A robot's 3 mm steel base plate has four corner wings in two mirrored pairs, and under each a caster pushes up with as much as 450 N when the payload is centred; this part keeps the edges of one wing from flexing. Distances are from the point midway between the drive wheels: the wing begins at 98 mm along and reaches 233 mm across, the wheel's cut-out beside it ends at 155 mm across, and the battery bay's wall has its outer face at 102 mm across and its end at 294 mm along. The plate runs on past that end, by 33 mm at the rear and some 50 mm at the front. A 9 mm high rib, 190 mm long, runs along the wing at 200 mm across and has to end against this part at 101 and 291 mm. Yearly need: 1,200.

A thin plate bends easily at a free edge, so the wing wants an upstand. A 3 x 9 mm strip standing on the plate raises the stiffness of a 20 mm wide edge from 45 to about 900 mm⁴, some twenty times. Nine millimetres also brings it level with the rib, which can then be welded over its full height.

I cut it by laser from 3 mm S235 and bend it twice, with an inside radius of 3 mm. One strip then follows the wing's edge at the wheel and its outer edge, and crosses the plate to the bay wall, with no joint at the corners. The plate's end, beyond the last leg, stays a plain edge. Its outside legs are 75, 196 and 131 mm. The short leg stands along the wheel's cut-out and starts at 158 mm across, where the 3 mm radius in the cut-out's inner corner ends, and the last one ends on the bay wall at 102 mm.

It has no holes or tabs, so it has no top or bottom. Turned over, it fits the mirrored wing, and one piece serves all four corners.

CAD program (build123d, mm):

```python
"""Wing rim. The upstand round each corner wing."""

from build123d import *

SHEET = 2  # only the default in folded(): this part is RIB_T thick; every bend has an inside radius of one thickness
HALF_WIDTH = 233
ARCH_X, ARCH_Y = 98, 155  # cut-out for the drive wheel
RIB_H = 9
RIB_T = 3
WING_X = 294
BAY_Y = 102


def outline(points, plane=Plane.XY):
    """A closed outline; a third number rounds that corner."""
    with BuildSketch(plane) as sketch:
        Polygon(*[p[:2] for p in points], align=None)
        for p in points:
            if len(p) > 2:
                fillet(sketch.vertices().sort_by_distance((p[0], p[1], 0))[0], p[2])
    return sketch.sketch


def folded(path, plane, t=SHEET):
    """The section of a bent sheet whose middle runs along the path."""
    points = [Vector(p) for p in path]
    ways = [(b - a).normalized() for a, b in zip(points, points[1:])]
    left, right = [], []
    for p, a, b in zip(points, [ways[0], *ways], [*ways, ways[-1]]):
        out = Vector(-a.Y - b.Y, a.X + b.X) * (t / 2 / (1 + a.dot(b)))
        turn = round(a.cross(b).Z)
        left.append(((p + out).X, (p + out).Y, *{1: [t], 0: [], -1: [2 * t]}[turn]))
        right.append(((p - out).X, (p - out).Y, *{1: [2 * t], 0: [], -1: [t]}[turn]))
    return outline(left + right[::-1], plane)


x0, x1, y = ARCH_X + RIB_T / 2, WING_X - RIB_T / 2, HALF_WIDTH - RIB_T / 2
with BuildPart() as rim:
    extrude(folded([(x0, ARCH_Y + 3), (x0, y), (x1, y), (x1, BAY_Y)], Plane.XY, RIB_T), RIB_H / 2, both=True)

result = rim.part
```
